Two plastic air pipes run up beside a buoy's mast, and near their heads something must steady them sideways while they slide up and down with heat. Take the mast's axis as the datum. A short aluminium band, 130 mm outside and 60 mm long, is fixed round the mast. The pipes slide in aluminium sleeves, 90 mm outside and 50 mm long, whose axes lie 165 mm to either side. Design the part that joins both sleeves to the band. Wind and the buoy's motion push each pipe with about 120 N in any level direction. It stands in salt spray. The workshop needs 40 a year.

Band and sleeves are aluminium tubes, so a flat plate with three holes can be slipped over them and welded. It is 5052-H32, which welds well and stands sea air; it is cut by laser from 12 mm plate and powder coated with the bracket.

The holes are 130.3 and 90.3 mm, 0.3 mm over the tubes, so the parts locate each other for welding. Round the band the plate is a disc of 85 mm radius, and round each sleeve it leaves a 12 mm rim for the weld. Bars 30 mm wide join them.

The narrowest place is such a bar at the disc's edge, about 81 mm from the pipe's axis. There 120 N makes 9.7 N m, or 5 MPa. The rest of the plate is left away, for less wind and weight aloft.

The model, in FreeCAD:

```python
"""Snorkel arm."""

import FreeCAD as App
import Part
from FreeCAD import Vector

RING_PLAY = 0.3
SNORKEL_X = 165
CLAMP_T = 12
ARM_BAR = 30
BAND = (130, 4.5)
ARM_HUB = 85
ARM_RING = 12
PIPE_RING = (90, 6)

SNORKELS = [Vector(SNORKEL_X, 0, 0), Vector(-SNORKEL_X, 0, 0)]
BAND_SEAT = BAND[0] + RING_PLAY
rings = SNORKELS

hub = Part.makeCylinder(ARM_HUB, CLAMP_T)
bar = Part.makeBox(2 * SNORKEL_X, ARM_BAR, CLAMP_T, Vector(-SNORKEL_X, -ARM_BAR / 2, 0))
eyes = [Part.makeCylinder(PIPE_RING[0] / 2 + ARM_RING, CLAMP_T, p) for p in rings]
part = hub.multiFuse([bar] + eyes).removeSplitter()

holes = [Part.makeCylinder(BAND_SEAT / 2, CLAMP_T)]
holes += [Part.makeCylinder((PIPE_RING[0] + RING_PLAY) / 2, CLAMP_T, p) for p in rings]
part = part.cut(holes).removeSplitter()

result = part
Part.show(result)
```
